Design the first reduction gear behind the motor of a small toy robot. It also turns the disc by which the robot counts its travel. Each robot has two, so 40,000 are needed a year.

Heights are in mm from the gear's motor-side face, along its axis.

- It turns freely on a fixed steel pin of 1.5, greased, at about 1,670 rpm.
- The motor's pinion: 10 teeth, module 0.5, 20°, profile shift +0.35, 11.5 away, from −0.3 to 3.3.
- The next gear: 36 teeth, shift −0.35, also 11.5 away, from 2.9 to 5.3. The ratio to it is 3.6, as is that from the motor.
- The pin's fixed boss, 3.6 across, rises to 1.05. Another boss faces the gear at 8.05.
- Disc: sits at 6.0, is 1.9 thick, and has a 4.0 bore with a flat 1.7 from the axis.
- Torque: at most 1.5 mN·m.

Two meshes, a bearing and a keyed seat share one axis, so I mould them as one piece in acetal, which runs on a greased steel pin without a bush.

The wheel has 36 teeth with a shift of −0.35 and a face of 2.4 mm; the pinion above it has 10 teeth with +0.35 and ends at 6.0. The shifts cancel, so both centres stay at 11.5, and the positive one keeps the small pinion's roots nearly free of undercut. At 1.5 mN·m its teeth carry only 0.6 N.

The boss reaches into the gear's space, so the face is recessed, 4.2 across and 1.2 deep. The bore of 1.6 then runs 6.7 mm to the far end, long enough to keep the gear upright. Between the two bosses it has 0.3 mm of end play.

The disc's seat is 3.9 across with a flat at 1.65. It is smaller than the pinion's root, so the tooth ends form the shoulder for the disc.

The model, in build123d:

```python
"""First gear."""

import math
from build123d import *

PIN_DRAFT = 0.6
LEAD_IN = 0.3
SMALL_LEAD_IN = 0.2
MODULE, PINION_TEETH, WHEEL_TEETH, SHIFT, BACKLASH = 0.5, 10, 36, 0.35, 0.09
FACE = 2.4
GEAR_STEP = 2.9
JOINT_Z = 16.2
PLANES = [JOINT_Z + 0.4 + GEAR_STEP * k for k in (3, 2, 1, 0)]  # motor-side face of each gear in the train, this one's last; like JOINT_Z and the disc's heights, measured from the robot's middle
RUN = 0.1
PIN_D = 1.5
GEAR_RECESS = (4.2, 1.2)
GEAR_BORE = PIN_D + RUN
DISC_SEAT = 3.9
DISC_FLAT = 1.65
DISC_Z = 22.6
DISC_TOP = 24.5


def post(at, d, tip, root, draft=PIN_DRAFT):
    """A boss or core pin along z: d across at its tip, and wider by the draft toward its root."""
    plane = Plane(origin=(at[0], at[1], tip), z_dir=(0, 0, math.copysign(1, root - tip)))
    length = abs(root - tip)
    return Solid.make_cone(d / 2, d / 2 + length * math.tan(math.radians(draft)), length, plane) if draft else Solid.make_cylinder(d / 2, length, plane)


def upright(at):
    return Plane(origin=(at[0], at[1], 0), x_dir=(1, 0, 0), z_dir=(0, -1, 0))


def bore(at, d, mouth, end, lead_in=LEAD_IN, draft=0):
    """A hole along z, with a lead-in at its mouth."""
    way, taper = math.copysign(1, end - mouth), abs(end - mouth) * math.tan(math.radians(draft))
    with BuildPart() as hole:
        with BuildSketch(upright(at)):
            Polygon((0, mouth), (d / 2 + lead_in, mouth), (d / 2, mouth + way * lead_in), (d / 2 - taper, end), (0, end), align=None)
        revolve(axis=Axis((at[0], at[1], 0), (0, 0, 1)))
    return hole.part


def toward(at, distance, angle):
    return (at[0] + distance * math.cos(math.radians(angle)), at[1] + distance * math.sin(math.radians(angle)))


def toothed(teeth, shift):
    """The outline of an involute spur gear of 20 degrees, with a tooth on +X."""
    pitch, pressure = MODULE * teeth / 2, math.radians(20)
    base, tip, root = pitch * math.cos(pressure), pitch + MODULE * (1 + shift), pitch - MODULE * (1.25 - shift)
    involute = lambda r: math.sqrt((r / base) ** 2 - 1) - math.acos(base / r)
    half = (MODULE * (math.pi / 2 + 2 * shift * math.tan(pressure)) - BACKLASH / 2) / (2 * pitch) + involute(pitch)
    flank = [(r, math.degrees(half - involute(r))) for r in (base + (tip - base) * (k / 5) ** 2 for k in range(6))]
    with BuildSketch() as outline:
        with BuildLine():
            for k in range(teeth):
                at = lambda r, angle: toward((0, 0), r, 360 * k / teeth + angle)
                foot = 0.35 * flank[0][1] + 0.65 * min(1.5 * flank[0][1], 125 / teeth)
                for way in (-1, 1):
                    Line(at(root, way * foot), at(base, way * flank[0][1]))
                    Spline(*[at(r, way * angle) for r, angle in flank])
                ThreePointArc(at(tip, -flank[-1][1]), at(tip, 0), at(tip, flank[-1][1]))
                ThreePointArc(at(root, foot), at(root, 180 / teeth), at(root, 360 / teeth - foot))
        make_face()
    return outline.sketch


def flatted(d, flat, play=0):
    """A round seat with a flat at that distance from its axis."""
    with BuildSketch() as seat:
        Circle((d + play) / 2)
        split(bisect_by=Plane.YZ.offset(flat + play / 2), keep=Keep.BOTTOM)
    return seat.sketch


def gear_blank(length):
    with BuildPart() as gear:
        extrude(toothed(WHEEL_TEETH, -SHIFT), amount=FACE)
        extrude(toothed(PINION_TEETH, SHIFT), amount=length)
    return gear.part


shoulder, length = DISC_Z - PLANES[3], DISC_TOP - PLANES[3]
with BuildPart() as gear:
    add(gear_blank(shoulder))
    extrude(Plane.XY.offset(shoulder) * flatted(DISC_SEAT, DISC_FLAT), amount=length - shoulder)
    chamfer(gear.faces().sort_by(Axis.Z)[-1].outer_wire().edges(), SMALL_LEAD_IN)
    add(post((0, 0), GEAR_RECESS[0], GEAR_RECESS[1], 0, 5), mode=Mode.SUBTRACT)
    add(bore((0, 0), GEAR_BORE, GEAR_RECESS[1], length), mode=Mode.SUBTRACT)

result = gear.part
```
